Two rotors, one clockwise and one counter-clockwise, each need a holder for their pair of blades. One design should serve both: 600,000 a year.

Datum: the rocking axis, x along the blades, where it crosses the mast, z up.

- Hub: 1.5 mm trunnions along x, ending 4.6 mm out; body up to 5.4 mm across its corners. The holder rocks up to 13° each way.
- Blades: eyes 1.4 mm thick and 5.4 mm across with 2.2 mm holes, centred at x ±11.5, z 0.8. Each pulls outward with 2 N. They fold back 90° in a knock and must stop there; the neck's trailing edge is 2.9 mm from the pivot.
- Cap: closes the top from z 1.6, with 2.15 mm holes at x ±11.5 and 1.4 mm holes at ±6.5. Its screws, 1.2 x 4 mm, seat at z 2.3. Its tongues, 1.5 mm wide, reach down over the trunnions to z 0.83.
- Control links: sockets for 2 mm balls, centred at y ±8.4, z 0, pushed on from outside. Their mouths reach in to y ±7.3.

It will be dropped often.

Knocks and thin sections ask for nylon, moulded in one piece with its pivots. The floor is 1.6 mm thick, 32 mm long and 6 mm wide, and swells to 8.8 mm round the hub's 5.8 mm opening.

Each blade turns on a 2 mm post that reaches up into the cap's hole. Even without the cap's help, 2 N at 0.8 mm above the floor bends it at only 2 MPa. Between the blades stands a block 1.6 mm high that ends 8.6 mm from the mast. That is 2.9 mm inside each pivot, so a folded blade's neck lands on it at 90°.

Slots 1.65 mm wide, open at the top, let the hub drop in. Pilots of 0.95 mm take 1.2 mm thread-forming screws, which reach 3.3 mm into the nylon and end 0.1 mm below the floor. The bosses there add next to no thread, but shroud the points.

The link balls are moulded on, with 1.1 mm necks and gussets that end short of the sockets. The plan is alike both ways round, so it serves either direction.

The part in CadQuery (millimetres):

```python
"""Grip."""

import math
import cadquery as cq

LEAD_IN = 0.3
PLAY = 0.15  # between two mouldings, on the diameter
FLOAT = 0.1  # at each trunnion's end
WALL = 0.95
PILOT = 0.95
BOSS_D = 2.8
TRUNNION_D = 1.5
TRUNNION_END = 4.6
GRIP_L, GRIP_W, BULGE_L, BULGE_W, LAYER = 32, 6, 21, 8.8, 1.6
BLOCK_END = 8.6
OPENING = 5.8
TRAY = 0.6
GRIP_SCREW_X, BOSS_FOOT, PIVOT_X, PIVOT_D = 6.5, -2.4, 11.5, 2
SEAM = 0.25
LINK_R = 8.4
BALL_D = 2
NECK_D = 1.1


def grip_layer(height):
    """The grip's outline, extruded from z = 0."""
    bulge = cq.Workplane("XY").ellipse(BULGE_L / 2, BULGE_W / 2).extrude(height)
    return cq.Workplane("XY").slot2D(GRIP_L, GRIP_W).extrude(height).union(bulge)


def ball_stud(root):
    """A stud along +y from the radius root, with its ball at the links' radius."""
    neck = LINK_R - math.sqrt(BALL_D ** 2 - NECK_D ** 2) / 2
    return (
        cq.Workplane("XY")
        .moveTo(0, root)
        .lineTo(0.95, root)
        .lineTo(NECK_D / 2, neck - 0.5)
        .lineTo(NECK_D / 2, neck)
        .threePointArc((BALL_D / 2, LINK_R), (0, LINK_R + BALL_D / 2))
        .close()
        .revolve(360, (0, 0, 0), (0, 1, 0))
    )


def trunnion_slot():
    return (
        cq.Workplane("YZ")
        .center(0, LAYER)
        .slot2D(2 * LAYER + TRUNNION_D + PLAY, TRUNNION_D + PLAY, 90)
        .extrude(TRUNNION_END + FLOAT, both=True)
    )


grip = grip_layer(-LAYER).faces("<Z").edges().chamfer(0.4)

# the block between the blade roots, which stops them when folded
block = grip_layer(LAYER).intersect(cq.Workplane("XY").box(2 * BLOCK_END, BULGE_W + 1, 4 * LAYER))
grip = grip.union(block)
grip = grip.faces(">Z").edges("%ELLIPSE").chamfer(SEAM)  # the seam under the cap

# gussets of the studs
gussets = (
    cq.Workplane("XY")
    .polyline([(2.8, 4), (0.5, 6.4), (-0.5, 6.4), (-2.8, 4), (-2.8, -4), (-0.5, -6.4), (0.5, -6.4), (2.8, -4)])
    .close()
    .extrude(WALL / 2, both=True)
)
stud = ball_stud(BULGE_W / 2 - 0.4)
grip = grip.union(gussets).union(stud).union(stud.mirror("XZ"))

for side in (-1, 1):
    pivot = cq.Workplane("XY").center(side * PIVOT_X, 0).circle(PIVOT_D / 2).extrude(2 * LAYER - TRAY)
    boss = cq.Solid.makeCone(
        (BOSS_D - 0.5) / 2,
        (BOSS_D + 0.2) / 2,
        -LAYER - BOSS_FOOT,
        pnt=cq.Vector(side * GRIP_SCREW_X, 0, BOSS_FOOT),
    )
    grip = grip.union(pivot).union(cq.Workplane(obj=boss))

# screw holes, with a lead-in at the mouth
grip = (
    grip.copyWorkplane(cq.Workplane("XY", origin=(0, 0, LAYER)))
    .pushPoints([(-GRIP_SCREW_X, 0), (GRIP_SCREW_X, 0)])
    .cskHole(PILOT, PILOT + LEAD_IN, 2 * math.degrees(math.atan(0.5)))
)

grip = grip.cut(cq.Workplane("XY").circle(OPENING / 2).extrude(LAYER, both=True))
grip = grip.cut(trunnion_slot())

result = grip
```
